Design the wheel body for a small mower: four each, 20,000 a year. It links axle and tyre.

Distances are in mm, inward from the hub's outer face.
- Axle: 15 mm with two flats 13 apart, ending in a shoulder at 3. Beyond it a 12.9 mm spigot comes out to 0.04 below the face. An M10 screw head (17.5) or a 30 mm washer seats on the spigot.
- A rubber shaft seal begins at 20.
- Tyre: rubber, 30 wide, from 2.5 outside the face to 27.5 inside. Its bore is 110.4, with 17 slots 3.6 wide that reach out to 115.1 across. At each edge it is recessed to 116, 2.5 deep. A separate flange ring fills the inner recess, held by three 3.5 mm tapping screws on a 51.2 radius.

One wheel may carry 98 N and 4 N m; in a turn, 49 N and 29 N sideways at 87 mm radius. Wet grass, stones, sun.

Stones and side loads call for a tough, stiff plastic: glass-filled nylon, injection moulded. The melt enters at the centre and fills evenly to the rim, so the wheel stays round. The sprue is then drilled out to 13 mm for the spigot.

Two flats in the 12 mm deep hub carry the torque. They are parallel, 13.06 mm apart over the full 12 mm; only the round sides have draft. At 4 N m the pressure peaks near 36 MPa, low for this material, if it rises evenly from the middle of each flat to its edge; the 0.03 mm gap puts somewhat more on the edges. A draft of 0.55° on the flats would open that gap to 0.15 mm at the mouth, and the axle would bear mainly near the floor. With only 4 of the 12 mm bearing, the peak would triple to about 107 MPa, roughly the strength of this nylon when damp. Flats without draft grip the mould's core, so the core is polished lengthwise and a sleeve pushes the hub off it. The hub's floor is 3 mm thick, just 0.04 mm more than the spigot. The screw clamps steel on steel and only nips the plastic, which would otherwise creep and let the joint go loose.

The rim is 112 mm across, so the tyre is stretched on. Seventeen ribs on it fit the tyre's slots and stop it slipping round. One flange is moulded on; the inner side stays open for the tyre, with three screw posts for the ring. Behind the 2.6 mm disc, six webs stiffen it against the sideways push. The hub ends at 15 mm, clear of the seal.

CAD program (CadQuery, mm):

```python
"""Wheel disc."""

import math
import cadquery as cq

CORNER_R, ROOT_R = 1.3, 0.6
LUGS = 17
TYRE_W = 30
RIM_R = 56
RIM_FLANGE, RIM_BOLT_R, RIM_BOLTS = 2.5, 51.2, 3
DISC_R = 58
DISC_T = 2.6
DISH = 2.5
HUB_FLAT_R = 25
HUB_FLOOR = 3
HUB_DEPTH = 12
AXLE_D, AXLE_FLATS = 15, 13
HUB_BORE = 13
WEBS = 6


def slope(degrees):
    return math.tan(math.radians(degrees))


def cone(radius, z0, z1, draft, at=(0, 0)):
    """A round boss or hole from z0, where it has that radius, narrowing toward z1."""
    high = abs(z1 - z0)
    return cq.Solid.makeCone(radius, radius - high * slope(draft), high, cq.Vector(*at, z0), cq.Vector(0, 0, z1 - z0))


def turned(profile):
    """A solid of revolution about z from (r, z) corners; a third size rounds that corner."""
    points = [corner[:2] for corner in profile]
    section = cq.Sketch().polygon(points + points[:1])
    for r, z, radius in (corner for corner in profile if len(corner) == 3):
        section = section.reset().vertices(cq.selectors.NearestToPointSelector((r, z, 0))).fillet(radius)
    return cq.Workplane("XZ").placeSketch(section.reset()).revolve(360, (0, 0, 0), (0, 1, 0))


def around(part, count):
    """Copies of a part, evenly spaced about z."""
    return cq.Workplane("XY").polarArray(0, 0, 360, count).eachpoint(lambda loc: part.val().moved(loc))


def is_web_root(e):
    """Whether an edge is where a web meets the disc, hub, rim or a screw boss."""
    c = e.Center()
    r, pitch = math.hypot(c.x, c.y), 2 * math.pi / WEBS
    angle = (math.atan2(c.y, c.x) + pitch / 2) % pitch - pitch / 2
    if not (10 < r < 54 and abs(r * math.sin(angle)) < 0.95 and -12.4 < c.z < -0.1):
        return False
    # Long level edges are the web's own, except those on the flat underside of the disc
    level = abs(e.startPoint().z - e.endPoint().z) < 0.001
    return not level or e.Length() < 2 or abs(c.z + DISC_T) < 0.001


RIM_END = DISH - TYRE_W + RIM_FLANGE
RIM_SCREWS = [(RIM_BOLT_R * math.cos(a), RIM_BOLT_R * math.sin(a)) for k in range(RIM_BOLTS) for a in [2 * math.pi * k / RIM_BOLTS]]


def wheel_disc_moulding():
    """Origin in the middle of its outer face, z outward. Ribs on its rim key the tyre. The melt enters through the floor of its hub."""
    rim_end, hub_end, edge = RIM_END, -HUB_FLOOR - HUB_DEPTH, DISH - 0.3
    body = turned([(0, 0), (HUB_FLAT_R, 0), (DISC_R - 5, edge), (DISC_R - 0.05, edge), (DISC_R, DISH - RIM_FLANGE), (RIM_R, DISH - RIM_FLANGE), (RIM_R - 0.25, rim_end), (RIM_R - 2.2, rim_end),
                   (RIM_R - 2.5, edge - DISC_T, CORNER_R), (HUB_FLAT_R, -DISC_T), (10.5, -DISC_T, CORNER_R), (10.3, hub_end), (0, hub_end)])

    # The socket's flats are parallel, so that they bear over their full depth; only its round sides have draft
    socket = (
        cq.Workplane(obj=cone(AXLE_D / 2 + 0.03 + HUB_DEPTH * slope(0.55), hub_end, -HUB_FLOOR, 0.55))
        .intersect(cq.Workplane("XY").box(AXLE_FLATS + 0.06, AXLE_D + 2, 2 * TYRE_W))
    )
    body = body.cut(socket)

    narrowing = 2 * 10 * slope(0.7)
    web = (
        cq.Workplane("XY", origin=(32.3, 0, 0.3 - DISC_T))
        .rect(45, 1.8)
        .workplane(offset=-10)
        .rect(45 - narrowing, 1.8 - narrowing)
        .loft()
        .union(
            cq.Workplane("XZ")
            .polyline([(HUB_FLAT_R, 0.3 - DISC_T), (RIM_R - 1.2, 0.3 - DISC_T), (RIM_R - 1.2, edge - DISC_T + 0.3), (DISC_R - 5, edge - DISC_T + 0.3)])
            .close()
            .extrude(0.9, both=True)
        )
    )
    body = body.union(cq.Workplane("XY").newObject([cone(4, 0.5, rim_end, 0.55, at) for at in RIM_SCREWS]))
    body = body.union(around(web, WEBS))
    body = body.edges().filter(is_web_root).fillet(ROOT_R)

    spoke = (
        cq.Workplane("XZ")
        .moveTo(HUB_FLAT_R + 0.5, 1.5)
        .lineTo(DISC_R - 10, edge + 1.2)
        .tangentArcPoint((DISC_R - 0.5, edge + 0.1), relative=False)
        .lineTo(DISC_R - 0.5, edge - 0.4)
        .lineTo(HUB_FLAT_R + 0.5, -0.4)
        .close()
        .extrude(2, both=True)
        .intersect(
            cq.Workplane("XY", origin=((HUB_FLAT_R + DISC_R) / 2, 0, -0.4))
            .rect(DISC_R - HUB_FLAT_R - 1, 3.6)
            .extrude(5, taper=8)
        )
    )
    rib = (
        cq.Workplane("XY", origin=(RIM_R, 0, DISH - RIM_FLANGE))
        .rect(3, 3.6)
        .extrude(2 * RIM_FLANGE - TYRE_W, taper=0.6)
    )
    body = body.union(around(spoke, LUGS)).union(around(rib, LUGS))
    return body.cut(cq.Workplane("XY").newObject([cone(1.5, rim_end, -1, 0.55, at) for at in RIM_SCREWS]))


result = wheel_disc_moulding().cut(cq.Workplane("XY").circle(HUB_BORE / 2).extrude(-HUB_FLOOR))
```
